When a facade robot's rope goes slack it slaps and rubs on the plastic hoods of the washing heads, and this part takes that wear; 300 are needed a year. Seen along the hood, from its centre line, the surface to protect is a flat 146 mm wide, with a 10 mm edge radius on each side and flanks that drop 18 mm at 30 degrees from the vertical, the last 5 mm rounding off into the hood's sides; on the upper hood the working rope crosses it 6.5 mm from the middle of the hood's length, and an unloaded safety rope crosses 104 mm from the middle on the other side, at the same height. On the lower hood the safety rope passes 156 mm from the middle, and the working rope's tail hangs about 200 mm in front. The hood keeps this section for about 100 mm to each side; then its top drops 7 mm to a saddle, whose slots begin 135 mm from the middle. With the head lifted only 5.2 mm remain between the bare hood and the 10 mm rope, and the part lives in rain and detergent without any standing load.

The gap decides the thickness. A 1.5 mm sheet leaves 3.7 mm or so under the rope; a 5 mm rubbing block would all but close it.

I use 5052 aluminium, laser-cut as a plain rectangle, bent twice and anodised for wear and weather. The inner bend radius is 10 mm, the same as the hood's edge, so between the saddles the sheet lies flat for bonding, but for the last 5 mm of each flank, where the adhesive fills a gap of up to 0.7 mm. It needs no holes in the hood.

It is 260 mm long, so the working rope can wander more than 110 mm to either side before it leaves the metal. The flanks run down the full 18 mm, which puts their lower edges below the corner that the rope bears on.

The safety rope sets that length. A 140 mm guard would serve the working rope, but on the upper hood it would end 29 mm short of the safety rope, which would rub on bare plastic. At 260 mm the metal reaches 21 mm past that rope and ends 5 mm short of the slots. The last 30 mm or so at each end stand over the saddles, up to 7 mm clear of them; there only the lower edges of the flanks are bonded, and the two bends keep the sheet stiff.

On the lower hood the safety rope runs 21 mm beyond the guard's end. A longer guard would cover the slots, so I ask the hood's designer for a strip of the same sheet, 36 mm long, bonded over the saddle's outer edge 156 mm from the middle: 20 mm in over its top and 11 mm down its flank. Without it that rope rubs on bare plastic.

The model, in OpenSCAD:

```openscad
// Rope guard. X runs along the hood from the middle of its length, Y across it from its centre line, and Z out from the glass, 88 mm under the hood's flat.

$fn = 96;

HEAD_W = 172;
HOOD_RIM = 18;
HOOD_SHOULDER = 70;
HOOD_TOP = 135;
HOOD_TOP_HALF = 46;
HOOD_EDGE_R = 10;
HOOD_MIDDLE = 88;
// it reaches past the safety rope, and ends 5 mm short of the saddles' slots
GUARD_HALF = 130;
GUARD_T = 1.5;
GUARD_FOOT = HOOD_SHOULDER;

HOOD_SLOPE = atan2(HEAD_W / 2 - (HOOD_SHOULDER - HOOD_RIM) * tan(3) - HOOD_TOP_HALF, HOOD_TOP - HOOD_SHOULDER);

// Half the hood's width on its sloping faces.
function hood_half(z) = HOOD_TOP_HALF + (HOOD_TOP - z) * tan(HOOD_SLOPE);

function reversed(points) = [for (i = [len(points) - 1 : -1 : 0]) points[i]];

// One half of the guard's line, from its foot to its flat, moved out by d.
function half_line(d) =
    let (
        bend = 90 - HOOD_SLOPE,
        steps = ceil($fn * bend / 360),
        y = hood_half(HOOD_MIDDLE) - HOOD_EDGE_R * tan(bend / 2),
        z = HOOD_MIDDLE - HOOD_EDGE_R,
        r = HOOD_EDGE_R + d
    )
    [
        [hood_half(GUARD_FOOT) + d * cos(HOOD_SLOPE), GUARD_FOOT + d * sin(HOOD_SLOPE)],
        for (i = [0 : steps])
            let (a = HOOD_SLOPE + bend * i / steps)
            [y + r * cos(a), z + r * sin(a)]
    ];

// The whole line, from foot to foot.
function guard_line(d) =
    let (half = half_line(d))
    concat(half, [for (p = reversed(half)) [-p[0], p[1]]]);

module bent_section() {
    polygon(concat(guard_line(GUARD_T), reversed(guard_line(0))));
}

module guard() {
    rotate([90, 0, 90])
        linear_extrude(height = 2 * GUARD_HALF, center = true)
            bent_section();
}

guard();
```
